A 12.85 mm steel stem turns a quarter turn a few times a day in a vacuum valve's body, and this piece carries it on the handle's side, outside the seal. Measured from the pipe's axis, the body offers a 16 mm round channel, split lengthwise, from the back of the rubber seat at 58 mm to its outer flat at 75.5 mm; the handle's hub begins at 76 mm. Air pressure and a hard pull on the handle together load it sideways with about 660 N, it is baked at 150 °C, nobody will oil it, and 2,000 are needed a year.

No oil and a 150 °C bake rule out a plain bronze bush that relies on lubrication. PTFE runs dry and stands the heat. The movement is slow and rare, so its wear is acceptable, and the bush can be replaced whenever the body is opened.

It fills the 16 mm channel and has a 13 mm bore, which leaves the stem 0.15 mm of play and a 1.5 mm wall. I use nearly all the length there is: 17 mm, ending 0.5 mm short of the body's flat and 1 mm short of the hub. The pressure is then 660 / (12.85 x 17) = 3 MPa, low enough for plain PTFE.

The split channel closes round it, so it needs no flange or press fit. It is a plain sleeve turned from rod, with the edges of one end broken 0.3 mm.

The model, in build123d:

```python
"""Stem bush. Axis along z; z = 0 is the end by the hub, 75 mm from the pipe's axis, and the broken end faces the seat."""

from build123d import *

EDGE = 0.3  # broken edges
BUSH_D, BUSH_BORE = 16, 13
STEM_BUSH_L = 17
ON_BASE = (Align.CENTER, Align.CENTER, Align.MIN)
length = STEM_BUSH_L

with BuildPart() as sleeve:
    Cylinder(BUSH_D / 2, length, align=ON_BASE)
    Hole(BUSH_BORE / 2)
    chamfer(sleeve.edges().group_by(Axis.Z)[-1], EDGE)

result = sleeve.part
```
